- Carries one end of a wafer cassette under a robot's yoke, and dips with it into stripper at up to 80 °C, alcohol and pure water.
- Cassette: two pins of 12 mm at this end, 170 mm apart, standing 13.5 mm out. Design load with contents: 4 kg, on four pins.
- The yoke's underside is 193 mm above the pins' centres, so that it stays out of the bath.
- To let go, the robot sinks 25 mm and steps 18 mm to the left; it must then rise freely.
- The cassette must centre itself and not slide off while travelling.
- Baths are 255 mm wide inside, centred on the cassette.
- In its seats the cassette can stand up to 2.5 mm to either side of the middle.
- 24 a year.

One flat plate with a top bar and two legs does the job. I laser-cut it from 4.76 mm 316L, weld it to the yoke and electropolish both, so there are no joints in the liquid.

Each pin lies in a 90° vee, which centres it by weight. On the right a tip rises 8 mm above the pin's centre and stops it sliding out. To leave, the tip must sink 14 mm to pass below the pin; 25 mm is available. It ends 8.5 mm from the centre, so the hook clears after 14.5 mm of the 18 mm step. The 3.5 mm left over is needed: a cassette that stands 2.5 mm to the left has its pins that much nearer to the tip when the hook comes down to fetch it, and 1 mm remains. A tip that ended at 11.5 mm would leave 0.5 mm at a centred pin and strike that one by 2 mm.

This makes the tip only 1.5 mm wide. 20 N sideways at its top gives about 106 MPa, and 316L yields at 170 MPa. A cassette that stands 2.5 mm to the right meets the tip's rounded corner, which is steeper there than the vee, and slides in as the hook rises. One that stands as far to the left is pushed back 1.5 mm by the leg as the hook steps in.

The leg stands to the left of the pin, 11 mm wide at its neck. Even if only two pins carry, 20 N gives about 3 MPa there. Stepped aside by 18 mm, the hook still clears the bath's wall by 6.5 mm.

The part in CadQuery (millimetres):

```python
"""Fork hook. The pins at one end of the cassette lie in its two vees. The robot sets the cassette down, sinks, and steps 18 to the left."""

import math
import cadquery as cq

BAR_T = 4.76
CASSETTE_Z = 1072
TRUNNION_X = 85
TRUNNION_Z = 200
TRUNNION_D = 12
YOKE_Z = 1465
HOOK_JAW = 7
HOOK_BACK = 18
HOOK_TIP = (8.5, 8)  # after the step, 1 clear of a pin that stands 2.5 to the left
HOOK_NECK = 45
HOOK_ROOT = 26
HOOK_BAR = 25
SIDES = (-1, 1)

FORK_X = (-TRUNNION_X - HOOK_BACK, TRUNNION_X + HOOK_ROOT)

top, vee, (tip_x, tip_z) = YOKE_Z - CASSETTE_Z - TRUNNION_Z, -TRUNNION_D / math.sqrt(2), HOOK_TIP
leg = [(-HOOK_BACK, top), (-HOOK_BACK, -10), (-10, -HOOK_BACK), (3, -HOOK_BACK), (tip_x, -10), (tip_x, tip_z), (HOOK_JAW, tip_z),
       (HOOK_JAW, vee + HOOK_JAW), (0, vee), (-HOOK_JAW, vee + HOOK_JAW), (-HOOK_JAW, HOOK_NECK), (HOOK_ROOT, top - HOOK_BAR), (HOOK_ROOT, top)]

hook = cq.Workplane("XY").polyline(leg).close().extrude(BAR_T / 2, both=True).edges("|Z").fillet(0.7)  # two of these share the tip's width of 1.5

part = (
    cq.Workplane("XY")
    .box(FORK_X[1] - FORK_X[0], HOOK_BAR, BAR_T)
    .translate((sum(FORK_X) / 2, top - HOOK_BAR / 2, 0))
)
for s in SIDES:
    part = part.union(hook.translate((s * TRUNNION_X, 0, 0)))

result = part
```
